Each rotor arm of the drone lies in a saddle of sintered nylon and is held down by a metal cap. On each side of the arm two M2.5 screws come down through the cap. I need the thread that receives such a pair inside the saddle, for 40 pairs a year.

Take the arm's axis as datum. The two screws stand 12 mm apart along the arm, 13.5 mm to the side of its axis. Their heads bear 4.5 mm above the axis, and they are 16 mm long. The cap is 22 mm long, and the saddle's side face lies 3.5 mm beyond the screws' line; we will shape the saddle to suit your design. Nylon must remain between the part and the arm's 20.1 mm seat.

Each screw is tightened to 0.25 N m, about 500 N, which is more than flight adds. The nylon must not creep under it. Damp air gets in.

Two screws pull 1,000 N into nylon, so bearing area decides the shape. Two separate M2.5 nuts, 5 mm across flats, would press on about 15 mm² each, or 33 MPa. One bar of 17 × 6 mm spreads the pair over about 88 mm² after the screw holes, which is 11 MPa. It also can't turn in its slot.

The bar is 3 mm thick, giving nearly seven turns of M2.5 thread. With its top 7 mm below the arm's axis, the 16 mm screws pass right through and stand out by 1.5 mm, so every turn is used. Nothing in the bar itself keeps them from working loose as the rotors shake the arm, so they go in with medium-strength threadlocker, of a grade that cures on stainless steel. A drop on the last 5 mm of each screw covers all the turns in the bar, and has a day to set before the drone flies. A hand key still undoes the screws; they get a fresh drop each time they go back in.

I cut it by laser from 304 stainless sheet, which needs no plating against damp. Both holes, 12 mm apart, are then drilled and tapped in a jig. The corners have a 1 mm radius so that the bar slides into a printed slot.

The part in OpenSCAD (millimetres):

```openscad
// Nut bar. X runs along the arm; the origin is the middle of the underside, 10 mm below the arm's axis and 13.5 mm to its side.

$fn = 96;

clamp_length = 22;
clamp_holes_x = [5, 17];
nut_bar = [17, 6, 3];
nut_bar_corner = 1;
nut_bar_thread = 2.5;  // its screws go in with threadlocker
nut_bar_holes = [for (x = clamp_holes_x) x - clamp_length / 2];
eps = 0.01;

difference() {
    linear_extrude(nut_bar[2])
        offset(r = nut_bar_corner)
            square([nut_bar[0] - 2 * nut_bar_corner, nut_bar[1] - 2 * nut_bar_corner], center = true);
    for (x = nut_bar_holes)
        translate([x, 0, -eps])
            cylinder(d = nut_bar_thread, h = nut_bar[2] + 2 * eps);
}
```
